Each side shelf of an outdoor barbecue needs a front edge that lines up with the ledge across the middle of the machine. There are two shelves, so 8,000 are needed a year.

Datum: the middle of the shelf's top front edge.

- The shelf's front wall is 320 mm wide and 40 mm high, with three M5 nuts at x = 0 and ±120, 10 mm down.
- The middle ledge stands beside it, 57 mm deep and 40 mm high; the faces must run on.
- Somebody may put 100 N on the outer edge.
- No fastener may show from above or from the front.
- It gets wiped, knocked and rained on.

Wiping and knocks argue for bare metal over a coating that chips, so the trim is 1 mm stainless 304 with a grained polish. It is a shallow box open underneath, 319.5 × 57 × 40 mm, laser cut and folded on all four sides. The half millimetre off the length leaves a fine gap to the neighbouring ledge.

The flanges meet at the corners with a 0.2 mm gap, which is welded shut and dressed before the polish.

The rear wall has three 6 mm holes. The screws go in from inside the box, reached from below, so nothing shows. A load of 100 N on the outer edge makes 100 × 57 = 5,700 N·mm. The wall's lower edge bears on the shelf 30 mm below the screws, so they share 190 N: about 63 N each with the load in the middle, but nearly all of it on one screw with the load at an end.

The model, in CadQuery:

```python
"""Shelf trim. The origin is the middle of its top, 28.5 mm in front of the brief's datum; the shelf is toward +y."""

import cadquery as cq

GAP = 0.2  # between flanges at a corner; it is welded shut and dressed, and the bead is undrawn
CLEAR5 = 5.5
SHELF_W, SHELF_H, TRIM_D, SHELF_T = 320, 40, 57, 1

TRIM_SCREWS = [(x, -10) for x in (-120, 0, 120)]  # (x, z) from the middle of the top


def channel(length, width, height, t, wider):
    """A folded channel along x, open toward -z, its flanges wider than its bends at each end."""
    outer = (
        cq.Workplane("XY", origin=(0, 0, -height))
        .box(length, width, height, centered=(True, True, False))
        .edges("|X and >Z")
        .fillet(2 * t)
    )
    inner = (
        cq.Workplane("XY", origin=(0, 0, -height))
        .box(length, width - 2 * t, height - t, centered=(True, True, False))
        .edges("|X and >Z")
        .fillet(t)
    )
    flanges = (
        cq.Workplane("XY", origin=(0, 0, -height))
        .pushPoints([(0, (width - t) / 2), (0, -(width - t) / 2)])
        .rect(length + 2 * wider, t)
        .extrude(height - 2 * t)
    )
    return outer.cut(inner).union(flanges)


def tray(length, width, height, t):
    """A folded box about the middle of its outer face, open toward -z."""
    sides = channel(length - 4 * t, width, height, t, t)
    ends = channel(width - 4 * t, length, height, t, t - GAP).rotate((0, 0, 0), (0, 0, 1), 90)
    return sides.union(ends)


screw_holes = (
    cq.Workplane("XZ", origin=(0, TRIM_D / 2 - SHELF_T, 0))
    .pushPoints(TRIM_SCREWS)
    .circle((CLEAR5 + 0.5) / 2)
    .extrude(6, both=True)
)

result = tray(SHELF_W - 0.5, TRIM_D, SHELF_H, SHELF_T).cut(screw_holes)
```
